The hollow lower arm of a robot has a window at its elbow end. Through it fitters reach the elbow joint's eight screws and the cable bundle. The window needs a removable lid. Origin: the elbow's axis on the arm's milled outer face, x toward the shoulder.

- Window: 120 mm wide, with a half-round end about the origin, reaching to x = 214. Pockets for the joint's screws widen the round end to a radius of 73.5 mm in five places.
- Milled face round it: 192 mm wide, with the same kind of round end, reaching to x = 245.
- M6 threads at x = 24, 126 and 228, y = ±76, and on a 76 mm radius at 157.5°, 202.5° and 247.5°.
- The moving cables stay below the face, and nothing may project inward far enough to chafe them.
- The arm swings close to machines, so the outside must be smooth.
- Workshop dust and coolant mist; knocks, but no working load.
- 800 a year.

Since the lid carries no working load, it needs only enough stiffness to lie flat between its screws and survive knocks. Sheet steel DC01, 3.04 mm thick, does that. A flat plate also has no edge that could reach the cables inside.

The outline copies the milled face but stays 1 to 2 mm inside it: 188 mm wide, round about the elbow's axis, and square at x = 244 with 8 mm corners. No sharp rim overhangs the casting. The sheet overlaps the window by at least 20 mm, even at the screws' pockets, so there is a broad band for sealing.

Nine 6.6 mm holes match the threads, and low button heads keep the outside smooth. There is also one tapped M6 hole, at x = 24, y = 52, which a short screw closes.

Laser cutting makes outline and holes in one pass and needs no tool at this volume. Tapping and painting finish the lid.

The model, in CadQuery:

```python
"""Upper cover."""

import math
import cadquery as cq


def polar(radius, angle):
    return radius * math.cos(math.radians(angle)), radius * math.sin(math.radians(angle))


SHEET = 3.04
CLEARANCE = {3: 3.4, 4: 4.5, 5: 5.5, 6: 6.6, 8: 9, 10: 11, 12: 13.5, 16: 17.5, 20: 24}
UPPER_COVER = (94, 244)
COVER_HALF = 76
COVER_ROWS = (24, 126, 228)
COVER_ARC = (157.5, 202.5, 247.5)
UPPER_COVER_THREADS = [(24, 52)]
COVER_SCREWS = [(x, y) for x in COVER_ROWS for y in (-COVER_HALF, COVER_HALF)] + [polar(COVER_HALF, a) for a in COVER_ARC]


def tongue(half, length, corner, thickness):
    """A cover's outline: round about the joint's axis, square toward the middle of the arm."""
    return (
        cq.Workplane("XY")
        .moveTo(0, -half)
        .lineTo(length, -half)
        .lineTo(length, half)
        .lineTo(0, half)
        .threePointArc((-half, 0), (0, -half))
        .close()
        .extrude(thickness)
        .edges("|Z and >X")
        .fillet(corner)
    )


result = (
    tongue(*UPPER_COVER, 8, SHEET)
    .pushPoints(COVER_SCREWS)
    .circle(CLEARANCE[6] / 2)
    .cutBlind(SHEET)
    .pushPoints(UPPER_COVER_THREADS)
    .circle(6 / 2)
    .cutBlind(SHEET)
)
```
